A conductor is needed from the upper end of a 10 kV fuse to a bushing in the wall behind it, 120 a year. Taking the M12 bolt in the head of its post insulator as the datum, the conductor's back lies on that head and the fuse's clip sits on its front under the same bolt; the bushing's bar, 40 mm wide, has its top face 207.5 mm higher, its end 63 mm behind the head and its M12 hole 83 mm behind. An earthing contact also sits on the conductor's back: its base is 30 mm wide and spans 90 to 120 mm below the datum, and its M6 fixing lies 75 mm below. It carries 36 A steadily, and about 36 / 0.047 = 770 A if the transformer feeds back into the earthed contact.

One bent bar joins fuse, earthing contact and bushing, so there is no joint but their own to loosen or heat. It is 40 x 5 mm aluminium 1350, laser-cut, bent once and brushed at its bolted contacts.

Current hardly loads it. Beside a 13.5 mm bolt hole, (40 - 13.5) x 5 = 132 mm² remain, which gives 0.27 A/mm² at 36 A and about 6 A/mm² at 770 A. The width follows the bushing's bar, so that the two overlap over a full 40 x 40 mm.

The upright runs from 120 mm below the insulator's bolt, where the earthing contact's base ends, to 212.5 mm above it. There it turns back with an inside radius of 8 mm, and its underside lies on the bushing's bar. A 6 mm hole takes a pressed-in stud for the earthing contact. The lower corners are rounded to 5 mm.

The part in FreeCAD (millimetres):

```python
"""Top bar. From the upper earthing jaw and fuse clip back to the wall bushing; the origin is the upper insulator's head."""

import math
import FreeCAD as App
import Part
from FreeCAD import Vector

X, Y, Z = Vector(1, 0, 0), Vector(0, 1, 0), Vector(0, 0, 1)
CLEAR = {4: 4.5, 6: 6.6, 8: 9, 10: 11, 12: 13.5, 16: 17.5}
SHEET = 2
HV_WALL = 3300
CUBICLE_D = 820
CUBICLE_Y = HV_WALL + 10 + CUBICLE_D  # its front
CHEEK_D = 135
SWITCH_RAIL = (40, 60, 5)
SWITCH_D = SWITCH_RAIL[2] + CHEEK_D  # from the back to the insulators' feet
SWITCH_Y = CUBICLE_Y - CUBICLE_D + 2 * SHEET + SWITCH_D
HV_BAR_W = 40
HV_BAR_T = 5
HV_BAR_BEND = 8
INSULATOR_H = 130
PIVOT_POST, CONTACT_POST, FUSE_POST = 750, 1130, 1500
FUSE_BODY = 292
FUSE_CAP_L = 33
CLIP_W = 30
POST_Z = (PIVOT_POST, CONTACT_POST, FUSE_POST, FUSE_POST + FUSE_BODY + FUSE_CAP_L)
UPPER_SHAFT_Z = 1720
UPPER_JAW_STUD = 30
WALL_BUSHING_Z = 2030
WALL_BAR_L = 460
WALL_FLANGE_T = 14
WALL_BUSHING_Y = HV_WALL - SHEET - WALL_FLANGE_T / 2

top, end = WALL_BUSHING_Z + 1.5 * HV_BAR_T - POST_Z[3], WALL_BUSHING_Y + WALL_BAR_L / 2 - SWITCH_Y - INSULATOR_H
bottom = UPPER_SHAFT_Z - CLIP_W / 2 - POST_Z[3]
back = end - 40

# Side profile, with both arcs of the bend about one centre
x = -HV_BAR_W / 2
inner = HV_BAR_BEND
outer = HV_BAR_BEND + HV_BAR_T
centre = Vector(x, -inner, top - outer)
diagonal = Vector(0, math.sqrt(0.5), math.sqrt(0.5))

p1 = Vector(x, HV_BAR_T, bottom)
p2 = centre + Y * outer
p3 = centre + Z * outer
p4 = Vector(x, back, top)
p5 = Vector(x, back, top - HV_BAR_T)
p6 = centre + Z * inner
p7 = centre + Y * inner
p8 = Vector(x, 0, bottom)

profile = Part.Wire([
    Part.LineSegment(p1, p2).toShape(),
    Part.Arc(p2, centre + diagonal * outer, p3).toShape(),
    Part.LineSegment(p3, p4).toShape(),
    Part.LineSegment(p4, p5).toShape(),
    Part.LineSegment(p5, p6).toShape(),
    Part.Arc(p6, centre + diagonal * inner, p7).toShape(),
    Part.LineSegment(p7, p8).toShape(),
    Part.LineSegment(p8, p1).toShape(),
])
part = Part.Face(profile).extrude(X * HV_BAR_W)

# Round the lower corners
corners = [e for e in part.Edges
           if abs(e.CenterOfMass.z - bottom) < 0.01 and abs(e.Length - HV_BAR_T) < 0.01]
part = part.makeFillet(5, corners)

# Holes
depth = HV_BAR_T + 2
part = part.cut(Part.makeCylinder(CLEAR[12] / 2, depth, Vector(0, -1, 0), Y))
part = part.cut(Part.makeCylinder(CLEAR[12] / 2, depth, Vector(0, end - 20, top - HV_BAR_T - 1), Z))
part = part.cut(Part.makeCylinder(6 / 2, depth, Vector(0, -1, UPPER_SHAFT_Z + UPPER_JAW_STUD - POST_Z[3]), Y))

result = part
Part.show(result)
```
